Two servo drives sit on each side of a robot's chest, and this part holds them on the shoulder bar. We need two a year.

The bar's front face is 24 mm high and has two M3 threads, 70 mm apart, at mid-height. Take the point between them as datum. Each drive is 82 x 75 x 25 mm, weighs 150 g, and has two holes for M3 through its thickness, 70 mm apart and 5 mm from its back edge. One drive hangs flat in front of the bar. The other lies level above it, with its plugs forward.

The shoulder's gear unit is 60 mm in diameter. Its axis runs along the bar, 52 mm above the datum and 15 mm behind the bar's face, so the upper drive has to stay in front of it. The drives must come off with a hex key from the front or from above.

Two light boxes at right angles call for an angle with one bend. It is laser-cut from 3 mm 5052-H32 and is 86 mm wide, 2 mm more than the drive on each side.

The upright leg lies on the bar and has two plain holes. The lower drive's long screws pass through drive and bracket into the bar's threads, so the same two screws hold both.

The shelf's top is 17 mm above the datum. The gear unit's underside is at 52 − 30 = 22 mm, which leaves 5 mm of air. Two M3 threads in the shelf, 24 mm in front of the bar, put the upper drive's back edge at 19 mm, 4 mm ahead of the gear unit's foremost point.

The shelf is 70 mm deep. The drive's front overhangs it by 24 mm, which 150 g allows. Free corners are rounded to 6 mm.

The part in FreeCAD (millimetres):

```python
"""Chest bracket. The origin is in the face that lies on the shoulder bar, between its screws."""

import math
import FreeCAD as App
import Part
from FreeCAD import Vector

CLEAR = {2: 2.4, 3: 3.4, 4: 4.5, 5: 5.5, 6: 6.6}
BAR_TOP = -40
BAR_H = 24
BAR_D = 15
BAR_MID = BAR_TOP - BAR_H / 2
SHEET = 3
BEND_R = 3
SHEET_CORNER = 6
DRIVE = (82, 75, 25)
DRIVE_EARS = 35
DRIVE_EDGE = 5
CHEST_SHELF = -35
CHEST_REACH = 70
CHEST_DRIVE_Y = 34
X, Y, Z = Vector(1, 0, 0), Vector(0, 1, 0), Vector(0, 0, 1)


def round_corners(sheet, radius=SHEET_CORNER):
    """The four free corners of a folded strip."""
    return sheet.makeFillet(radius, sorted(sheet.Edges, key=lambda e: e.Length)[:4])


t, r, shelf = SHEET, BEND_R, CHEST_SHELF - BAR_MID
half = DRIVE[0] / 2 + 2
ears = [-DRIVE_EARS, DRIVE_EARS]


def bend(radius):
    """Start, middle and end of an arc of the bend, from the upright to the shelf."""
    centre = Vector(-half, -r - t, shelf - t - r)
    return [centre + Vector(0, radius * math.cos(a), radius * math.sin(a)) for a in (0, math.pi / 4, math.pi / 2)]


outer, inner = bend(r + t), bend(r)
foot_out, foot_in = Vector(-half, 0, -30), Vector(-half, -t, -30)
tip_out, tip_in = Vector(-half, -CHEST_REACH, shelf), Vector(-half, -CHEST_REACH, shelf - t)
profile = Part.Wire([
    Part.LineSegment(foot_out, outer[0]).toShape(),
    Part.Arc(*outer).toShape(),
    Part.LineSegment(outer[2], tip_out).toShape(),
    Part.LineSegment(tip_out, tip_in).toShape(),
    Part.LineSegment(tip_in, inner[2]).toShape(),
    Part.Arc(*reversed(inner)).toShape(),
    Part.LineSegment(inner[0], foot_in).toShape(),
    Part.LineSegment(foot_in, foot_out).toShape(),
])
bracket = round_corners(Part.Face(profile).extrude(X * (2 * half)))

holes = []
for x in ears:
    holes.append(Part.makeCylinder(CLEAR[3] / 2, t + 2, Vector(x, -t - 1, 0), Y))
    holes.append(Part.makeCylinder(3 / 2, t + 2, Vector(x, BAR_D - CHEST_DRIVE_Y - DRIVE_EDGE, shelf - t - 1), Z))

result = bracket.cut(holes)
Part.show(result)
```
